Needed: a clamp that grips an upright refrigerant tank at the top of its cradle, on a cart that is tipped back to be wheeled.

- **Tank:** 219 mm across. It is lowered in from above and then gripped with hand tools from the rear.
- **Below:** the cradle's sheet wall, 219.6 mm inside and 223.4 mm outside, with its top edge 127 mm above the cradle's underside. The clamp stays fixed to this edge. The wall has a 3 mm gap at the rear; on one side of the gap it is free to move with the clamp.
- **Above:** the tank's weld bead begins at 152 mm and stands out by 2.4 mm. The clamp must stay below it.
- **Load:** the full tank weighs about 17 kg. Tipped back by 24°, it pushes the clamp rearward with about 85 N.
- **Surroundings:** oily workshops, 5 to 35 °C.
- 2,000 a year.

A ring that closes with one screw grips the tank all round and can be reached from behind. It is an S235 strip, 20 × 1.9 mm, laser-cut with its holes. The two ears are folded first, while the strip is still flat, and then it is rolled. S235 can be welded to the cradle's wall.

The 20 mm width fills the height from 127 to 147 mm and stays 5 mm below the weld bead.

The bore is 219.04 mm, so the band just touches the tank while its ears are still 5 mm apart. That leaves travel to tighten it.

The ears stand out 28 mm and have slots of 12 × 6.6 mm for an M6 screw, which sits 18 mm from the middle of the band's wall. The leaning tank puts about half of its 85 N through each ear: 42 N × 18 mm / 12 mm³ = 63 MPa at the fold, against a yield of 235 MPa. The tightening force comes on top. The ears bend for good at 235 MPa × 12 mm³ / 18 mm = 157 N, which leaves 115 N for it. An M6 screw gives that at about 0.14 N·m, too little to feel with a spanner. So the screw is tightened by angle: once the band touches the tank all round, the nut is turned one flat further and no more. That draws the ears together by 0.17 mm. If only the ears gave, it would add 0.17 mm × 620 N/mm = 105 N; the band bends at the folds too, so it adds less, and stays below the 115 N.

The model, in CadQuery:

```python
"""Cradle band. z = 0 is its lower edge, 127 mm above the cradle's underside; the ears point to the rear, -y."""

import cadquery as cq

SIDES = (-1, 1)
FLOOR_T = 1.9
CLEAR = {2.5: 2.7, 3: 3.4, 4: 4.5, 5: 5.5, 6: 6.6, 8: 9, 12: 12.5}
TANK_R = 109.5
BAND_R, BAND_W, EAR_L, EAR_GAP, EAR_HOLE = TANK_R + 0.02, 20, 28, 5, 17
EAR_ROOT, EAR_X = BAND_R + FLOOR_T, EAR_GAP / 2 + FLOOR_T


def ear_block(width):
    length = EAR_ROOT + EAR_L
    return cq.Workplane("XY").center(0, -length / 2).rect(width, length).extrude(BAND_W)


def corner(x, y):
    return cq.selectors.NearestToPointSelector((x, y, BAND_W / 2))


band = (
    cq.Workplane("XY")
    .circle(EAR_ROOT)
    .extrude(BAND_W)
    .union(ear_block(2 * EAR_X))
    .cut(cq.Workplane("XY").circle(BAND_R).extrude(BAND_W))
    .cut(ear_block(EAR_GAP))
)
for s in SIDES:
    band = band.edges("|Z").edges(corner(s * EAR_X, -EAR_ROOT)).fillet(FLOOR_T)
    band = band.edges("|Z").edges(corner(s * EAR_GAP / 2, -BAND_R)).fillet(2 * FLOOR_T)
band = band.edges("|X").edges("<Y").fillet(3)

slots = (
    cq.Workplane("YZ")
    .center(2.5 - EAR_ROOT - EAR_HOLE, BAND_W / 2)
    .slot2D(12, CLEAR[6])
    .extrude(EAR_X, both=True)
)

result = band.cut(slots)
```
